Behind a robot's laser scanner, a wall must close the slot in which it looks out, and hide what stands there. Datum: robot centre on the floor, x right, y rearward, in mm.

- The scanner stands at (0, -298). Its 270° field, bounded by lines at 45° to the rear, stays clear.
- Below lies a polycarbonate lid, top at z = 231, with M4 standoffs under it at (±58, -175) and (±183, -32). Above, the body starts at z = 267.
- To be hidden: a 16 mm post at (0, -205) and leads in a 14 mm way at (0, -234). Posts of 10 mm at (±160, -112) stay in front.
- Behind, a cover's face leans back from y = -18 at the lid to y = 2.6 at the top.
- 20 to 40 °C; no load but wiping. 100 a year.

The scanner's field sets the plan: a wedge with a nose 24 mm wide at y = -250, whose sides open toward x = ±240. The sides lie 25 mm behind the edge of the field at the nose, and further behind it outward.

A piece 35 mm high and nearly half a metre wide, with a flange turned inward, would need a large tool. At 100 a year I print it in PA12 and paint it. The walls are 2.5 mm thick, and the flange of 2.4 mm takes the four screws inside the wedge, out of sight. The flange's hole for the leads ends at y = -227, just where the flange's opening begins, so with a plain hole the web between them would thin to nothing. A slot 6 mm wide therefore joins the hole to the opening, and the flange's ends beside it are almost 3 mm wide.

Between 20 and 40 °C the nylon grows about 0.4 mm more than the lid over this width. So it lies in an elastic adhesive, and a 10 mm foot at each screw, 0.5 mm proud, keeps that layer from being squeezed out. The top stops 0.5 mm under the body, and the rear edge is cut to the lean of the cover behind.

CAD program (CadQuery, mm):

```python
"""Slot wall. The wedge that closes the scanner slot behind the scanner's field."""

import cadquery as cq

ELASTIC_BOND = 0.6  # line of MS polymer, where nylon is bonded to a long cover that grows less in the warm
BODY_Z = 267  # underside of the white body
LIGHT_Z = 288
BAND_TOP = 225
SHOULDER_Z = 272
RAMP_Y = (-14, 13)
LID_Z = 231
WEDGE_NOSE, WEDGE_TAIL = (12, -250), (240, 10)
CLEAR = {3: 3.4, 4: 4.5, 5: 5.5, 6: 6.6, 8: 9, 12: 13}


def both(*points):
    """Each point and its mirror image."""
    return [(side * x, *rest) for x, *rest in points for side in ((1, -1) if x else (1,))]


POST_D = 16
CABINET_POSTS = both((0, -205), (140, 180))
LID_SCREWS = both((58, -175), (183, -32))
LID_FOOT_D = 10
SENSOR_WAY = (0, -234)
SENSOR_WAY_D = 14
SENSOR_SLOT_W = 6


def rods(d, points, z, length):
    return cq.Workplane("XY", origin=(0, 0, z)).pushPoints(points).circle(d / 2).extrude(length)


FAR = 420


def ramp(z, ahead=0.0):
    """The line on which the base rises behind the scanner slot."""
    return RAMP_Y[0] + (RAMP_Y[1] - RAMP_Y[0]) * (z - BAND_TOP) / (SHOULDER_Z - BAND_TOP) - ahead, z


def behind_ramp(ahead):
    return (
        cq.Workplane("YZ")
        .polyline([ramp(BAND_TOP - 20, ahead), (FAR, BAND_TOP - 20), (FAR, LIGHT_Z + 10), ramp(LIGHT_Z + 10, ahead)])
        .close()
        .extrude(FAR, both=True)
    )


(a, b), (c, d) = WEDGE_NOSE, WEDGE_TAIL


def wedge(inset, start, end):
    nose_x, nose_y = max(a - inset / 2, 1), b + inset
    tail_x, tail_y = c - 1.33 * inset - max(inset - 2 * a, 0), d + 0.01 * inset
    return (
        cq.Workplane("XY", origin=(0, 0, start))
        .polyline([(nose_x, nose_y), (tail_x, tail_y), (-tail_x, tail_y), (-nose_x, nose_y)])
        .close()
        .extrude(end - start)
    )


slot = cq.Workplane("XY", origin=(0, SENSOR_WAY[1], LID_Z)).box(
    SENSOR_SLOT_W, CABINET_POSTS[0][1] - SENSOR_WAY[1], 3, centered=(True, False, False)
)

wall = (
    wedge(0, LID_Z + ELASTIC_BOND, BODY_Z - 0.5)
    .union(rods(LID_FOOT_D, LID_SCREWS, LID_Z + 0.1, 1))  # feet that set the glue line
    .cut(wedge(2.5, LID_Z + 3, BODY_Z))
    .cut(wedge(23, LID_Z - 1, BODY_Z))
    .cut(behind_ramp(8))
    .cut(slot)  # joins the leads' hole to the opening, where a web would thin to nothing
    .cut(rods(CLEAR[4], LID_SCREWS, LID_Z, 3))
    .cut(rods(POST_D + 4, CABINET_POSTS[:1], LID_Z, 3))
    .cut(rods(SENSOR_WAY_D, [SENSOR_WAY], LID_Z, 3))
)

result = wall
```
